Measured from a core leg's axis and the lower yoke's top face, the leg is 25.5 mm in x and 25.4 mm in y, outer legs start at y ±25.4 within x ±12.75, and the upper yoke is at z 38.1. This part insulates a coil 33.6 mm high from that core and carries two terminal blocks. Each spans x 13.5 to 38.8 and y ±33.5, with its screws at x 33.5, y ±8 and ±24. It is hollow from x 15.3 and y ±4.3, and has 2.5 mm studs at (23, ±29) and (34, ±28.2). A screw may be pushed down with 100 N or pulled up with 50 N. Two sleeved leads leave the coil's top on +x, starting at x 17.7 and 21.8, and four leave on −x, outside x 30. It runs near 95 °C. We need 50,000 a year.

Heat, insulation and stiffness point to flame-retardant glass-filled nylon. It is injection moulded with two slides, and the bore is drafted from both mouths to a waist with 0.35 mm of play.

Space is scarce only between the legs. There the tube's walls are just over 1 mm; on the free sides they are about 3 mm, because the terminal loads arrive there. A 100 N push acts 17.5 mm out from the tube, a moment of 1.75 N·m. Each wing of the upper flange is therefore 2.5 mm thick inside a 1.5 mm rim, less the draft, and has 1 mm fillets at the tube. Ladders of ribs, 6 mm high, stiffen it and guide the block's hollow with 0.3 mm of play.

The upper flange narrows to 49.8 mm between the outer legs. Lead slots open to the rim, so wires are laid in rather than threaded; one 2.4 mm slot runs in to x 17.1 for the leads on +x. Holes of 2.75 mm take the studs.

The part in CadQuery (millimetres):

```python
"""Bobbin."""

from math import radians, tan
import cadquery as cq

CORE_LENGTH = 76.2
STACK = 25.5
TONGUE = CORE_LENGTH / 3
WINDOW_HEIGHT = CORE_LENGTH / 2
DRAFT = 0.5
SLOPE = tan(radians(DRAFT))
BORE_PLAY = 0.35  # EI bobbin: over tongue and stack at the bore's waist
TUBE = (32, 28.2, 2)  # length, width, corner radius: thin in the core's windows, thick under the wings
TUBE_HEIGHT = WINDOW_HEIGHT - 0.4
TUBE_FILLET, BORE_CHAMFER = 1, 0.4
LOWER_FLANGE, LOWER_THICK = (65.6, 49.8, 9), 1.3
COIL_HEIGHT, UPPER_THICK = 33.6, 1.5
DECK_INSET, DECK_THICK = 2.2, 1  # the upper flange is so much thicker inside its rim
RIB_CELL, RIB, RIB_HEIGHT, RIB_PLAY = (6.6, 5.2), 1.6, 7, 0.3
GROOVE = 5
LEAD_SLOT, LEAD_SLOT_X, LEAD_SLOT_Y, SLOT_CORNER = 4, 30, 16, 1.5
PRIMARY_SLOT, PRIMARY_SLOT_X = 2.4, 17.1
BLOCK_BACK, BLOCK_FRONT, BLOCK_LENGTH = 13.5, 38.8, 67
BLOCK_GAP = 1.2
BACK_CORNER = 7
FRONT_ROUND = 2.5
RAMP_X = 24
WALL = 1.8
STUDS = [(23, 29), (34, 28.2)]
STUD_HOLE = 2.75

upper = LOWER_THICK + COIL_HEIGHT
deck = upper + UPPER_THICK + DECK_THICK
bobbin = (
    cq.Workplane("XY")
    .rect(*LOWER_FLANGE[:2])
    .extrude(LOWER_THICK)
    .edges("|Z")
    .fillet(LOWER_FLANGE[2])
)

# Upper flange: a wing under each block, waisted for the core's outer legs
# Inside its rim it is a thicker deck, which carries a driver's push and a wire's pull to the tube
for inset, thickness in ((0, UPPER_THICK), (DECK_INSET, UPPER_THICK + DECK_THICK)):
    wing = (
        cq.Workplane("XY", origin=((BLOCK_BACK + BLOCK_FRONT) / 2, 0, upper))
        .rect(BLOCK_FRONT - BLOCK_BACK - 2 * inset, BLOCK_LENGTH - 2 * inset)
        .extrude(thickness)
        .edges("|Z and >X")
        .fillet(FRONT_ROUND)
        .edges("|Z and <X")
        .fillet(BACK_CORNER - inset)
    )
    middle = (
        cq.Workplane("XY", origin=(0, 0, upper))
        .rect(2 * RAMP_X, LOWER_FLANGE[1])
        .extrude(thickness)
    )
    bobbin = bobbin.union(middle.union(wing).union(wing.mirror("YZ")))

# Lead slots, open to the rim: one for the primary, three for the secondaries
reach = 2 * (BLOCK_FRONT - LEAD_SLOT_X)
lead_slots = (
    cq.Workplane("XY", origin=(0, 0, upper))
    .pushPoints([(-BLOCK_FRONT, 0), (BLOCK_FRONT, 0)])
    .rect(reach, GROOVE)
    .pushPoints([(-BLOCK_FRONT, -LEAD_SLOT_Y), (-BLOCK_FRONT, LEAD_SLOT_Y)])
    .rect(reach, LEAD_SLOT)
    .extrude(deck - upper)
    .edges("|Z")
    .fillet(SLOT_CORNER)
)
# The primary's runs in to the tube, under the block's groove
primary_slot = (
    cq.Workplane("XY", origin=(0, 0, upper))
    .pushPoints([(BLOCK_FRONT, 0)])
    .slot2D(2 * (BLOCK_FRONT - PRIMARY_SLOT_X), PRIMARY_SLOT)
    .extrude(deck - upper)
)
# Holes for the blocks' studs
stud_holes = (
    cq.Workplane("XY", origin=(0, 0, upper))
    .pushPoints([(i * x, j * y) for x, y in STUDS for i in (-1, 1) for j in (-1, 1)])
    .circle(STUD_HOLE / 2)
    .extrude(deck - upper)
)
bobbin = (
    bobbin.cut(lead_slots)
    .cut(primary_slot)
    .cut(stud_holes)
    .edges("|Z")
    .edges("<X or >X")
    .filter(lambda e: abs(e.Center().y) < LEAD_SLOT_Y + LEAD_SLOT)
    .fillet(SLOT_CORNER)
)

# Draft on the flanges' inner faces
end = BLOCK_LENGTH / 2
low, high = LOWER_THICK - end * SLOPE, upper + end * SLOPE
coil_space = (
    cq.Workplane("YZ")
    .polyline([(-end, low), (0, LOWER_THICK), (end, low), (end, high), (0, upper), (-end, high)])
    .close()
    .extrude(BLOCK_FRONT, both=True)
)
bobbin = bobbin.cut(coil_space)

# Tube, drafted from its middle
crown, y = TUBE[0] / 2, TUBE[1] / 2
x = crown - y * SLOPE
tube = (
    cq.Workplane("XY")
    .polyline([(crown, 0), (x, y), (-x, y), (-crown, 0), (-x, -y), (x, -y)])
    .close()
    .extrude(TUBE_HEIGHT)
    .edges("|Z and (<Y or >Y)")
    .fillet(TUBE[2])
)
roots = cq.selectors.BoxSelector(
    (-crown - 0.1, -y - 0.1, LOWER_THICK / 2),
    (crown + 0.1, y + 0.1, upper + UPPER_THICK / 2),
)
bobbin = bobbin.union(tube).edges("not |Z").edges(roots).fillet(TUBE_FILLET)

# Bore for the EI 76.2 tongue, drafted from both mouths to its waist
mouth = BORE_PLAY + TUBE_HEIGHT * SLOPE
bore = (
    cq.Workplane("XY")
    .rect(STACK + mouth, TONGUE + mouth)
    .extrude(TUBE_HEIGHT / 2, taper=DRAFT)
)
bobbin = (
    bobbin.cut(bore)
    .cut(bore.mirror("XY", (0, 0, TUBE_HEIGHT / 2)))
    .faces("<Z")
    .edges(cq.selectors.BoxSelector((-crown, -y, -1), (crown, y, 1)))
    .chamfer(BORE_CHAMFER)
)

# The tube's ends are cut down to clear the blocks; its sides rise to the yoke
bobbin = bobbin.cut(
    cq.Workplane("XY", origin=(0, 0, deck))
    .rarray(STACK + 2 * WALL, 1, 2, 1)
    .box(2 * WALL, BLOCK_LENGTH, BLOCK_GAP, centered=(True, True, False))
)

# A ladder of ribs inside each half of a block stiffens the wing and guides the block on
cells = 3
width, length = RIB_CELL[0] + 2 * RIB, cells * (RIB_CELL[1] + RIB) + RIB
spread = 2 * RIB_HEIGHT * SLOPE
cell = (
    cq.Workplane("XY")
    .rect(*RIB_CELL)
    .workplane(offset=RIB_HEIGHT)
    .rect(RIB_CELL[0] + spread, RIB_CELL[1] + spread)
    .loft(ruled=True)
)
ladder = cq.Workplane("XY").rect(width, length).extrude(RIB_HEIGHT, taper=DRAFT)
for i in range(cells):
    ladder = ladder.cut(cell.translate((0, (i - (cells - 1) / 2) * (RIB_CELL[1] + RIB), 0)))
ladder_x = BLOCK_BACK + WALL + RIB_PLAY + width / 2
ladder_y = GROOVE / 2 + WALL + RIB_PLAY + length / 2
for i in (-1, 1):
    for j in (-1, 1):
        bobbin = bobbin.union(ladder.translate((i * ladder_x, j * ladder_y, upper + UPPER_THICK)))

result = bobbin
```
